- Carries the left wheel drive of a picking robot and lets it move up and down; 1 a year.
- Datum: wheel axis on the gearhead's mounting face. x to the rear, y up, z outward to the wheel.
- Gearhead at z = 0: pilot 40 mm, four M5 on a 52 mm circle at 45 degrees.
- Wheel hub's ball bearing, 42 × 9 mm: outer face at z = 20, free to shift 1 mm inward.
- Pivot at (170, 21): two flanged bushes, 17 mm outside, 8 mm long under 1 mm flanges, between lugs 22.4 mm apart.
- Stop pin, 10 mm, pressed in at (−175, 21); the chassis's slotted lug stops it at z = −21.
- Spring seat on a level face at y = 42, one M6 at x = −150, z = 10.
- Chassis tubes begin 200 mm from the axle, front and rear.
- Load: up to 900 N at the wheel, whose middle is at z = 60.5, when the arm is against its stop.

Its seats all lie in one plane, so the arm is a flat plate, milled from 6061 in two set-ups. The pilot and bearing seats are cut on one axis, which a weldment would not hold.

The thickness is 20 mm. That gives 10 mm to the gearhead's pilot and 10 to the bearing: its 9 mm width and 1 mm of float. The bearing's seat is 42.02 mm, so the ring can slide. Both bushes fit in the same thickness, and their flanges leave 0.2 mm to each lug.

The outline is 380 mm long, 10 mm short of the tubes at each end. It is deepest, 84 mm, at the axle, where bending is greatest. With 900 N between pivot and pin the moment there is 78 N m, which gives about 4 MPa through the bored section. The wheel's load acts 50.5 mm outside the plate's middle and the stop's 443 N act 31 mm inside it, so together they also twist the rear half, with 59 N m. Even if the strips above and below the rear window, 15 and 21 mm high, took that by their own stiffness in twist alone, the shear would be about 22 MPa; 6061-T6 yields in shear at about 160.

The top edge is straight and carries the spring seat. Two 30 mm windows take out 76 g.

The model, in CadQuery:

```python
"""Left swing arm."""

import cadquery as cq

TUBE = 30
CASTOR_H = 100
PLATE_T = 6
LOWER_Z = CASTOR_H + PLATE_T + TUBE / 2
WHEEL_D = 200
AXLE_Z = WHEEL_D / 2
SWING_T = 20
SWING_HALF = 190
SWING_TOP = 42
PIVOT_Y = -170
PIVOT_RISE = LOWER_Z - AXLE_Z
BUSH_OD = 17
STOP_Y = 175
STOP_PIN = (10, 45)
SWING_WINDOWS = (-95, 90), 30, 12  # places along the arm, diameter, height
GEARHEAD_PILOT = 40
GEARHEAD_PCD = 52
HUB_BEARING = (25, 42, 9)
HUB_FLOAT = 1  # room behind the bearing's outer ring, which slides in its seat: the gearhead's collar alone places the hub along its axis
SPRING_Y = 150
PITCH = {3: 0.5, 4: 0.7, 5: 0.8, 6: 1, 8: 1.25, 10: 1.5}
TAP_DRILL = {3: 2.5, 4: 3.3, 5: 4.2, 6: 5, 8: 6.8}
CLEAR = {3: 3.4, 4: 4.5, 5: 5.5, 6: 6.6, 8: 9, 10: 10.5}
POINT = 0.3  # height of a drill's point over its diameter


def swing_outline(side):
    """Corners with their radii."""
    corners = [(-SWING_HALF, SWING_TOP, 18), (-SWING_HALF, 0, 18), (-25, -SWING_TOP, 40), (25, -SWING_TOP, 40), (SWING_HALF, 6, 12), (SWING_HALF, SWING_TOP, 8)]
    return [(side * x, y, r) for x, y, r in corners]


def tapped_hole(m, depth):
    """A blind tapped hole with its drill point, down -Y from the origin of its workplane."""
    drill_r, drill_depth = TAP_DRILL[m] / 2, depth + 3 * PITCH[m]
    return [(0, 0), (m / 2, 0), (m / 2, -depth), (drill_r, -depth), (drill_r, -drill_depth), (0, -drill_depth - POINT * TAP_DRILL[m])]


HUB_SEAT, HUB_SEAT_DEEP = HUB_BEARING[1] + 0.02, HUB_BEARING[2] + HUB_FLOAT
PILOT_SEAT = GEARHEAD_PILOT + 0.02
SWING_BORE = [(0, 0), (PILOT_SEAT + 1, 0), (PILOT_SEAT, 0.5), (PILOT_SEAT, SWING_T - HUB_SEAT_DEEP), (HUB_SEAT, SWING_T - HUB_SEAT_DEEP), (HUB_SEAT, SWING_T - 0.5), (HUB_SEAT + 1, SWING_T), (0, SWING_T)]
side = -1

corners = swing_outline(side)
arm = cq.Workplane("XY").polyline([c[:2] for c in corners]).close().extrude(SWING_T)
for x, y, r in corners:
    arm = arm.edges("|Z").edges(cq.selectors.NearestToPointSelector((x, y, SWING_T / 2))).fillet(r)

bore = (
    cq.Workplane("XZ")
    .polyline([(d / 2, z) for d, z in SWING_BORE])
    .close()
    .revolve(360, (0, 0, 0), (0, 1, 0))
)
seat_hole = (
    cq.Workplane("XY", origin=(side * SPRING_Y, SWING_TOP, SWING_T / 2))
    .polyline(tapped_hole(6, 12))
    .close()
    .revolve(360, (0, 0, 0), (0, 1, 0))
)
arm = arm.cut(bore).cut(seat_hole)

top = cq.Workplane("XY", origin=(0, 0, SWING_T))
arm = (
    arm.copyWorkplane(top)
    .pushPoints([(side * x, SWING_WINDOWS[2]) for x in SWING_WINDOWS[0]])
    .hole(SWING_WINDOWS[1])
    .copyWorkplane(top)
    .polarArray(GEARHEAD_PCD / 2, 45, 360, 4)
    .hole(CLEAR[5])
    .copyWorkplane(top)
    .pushPoints([(side * PIVOT_Y, PIVOT_RISE)])
    .hole(BUSH_OD)
    .copyWorkplane(top)
    .pushPoints([(side * STOP_Y, PIVOT_RISE)])
    .hole(STOP_PIN[0] - 0.02)
)

result = arm
```
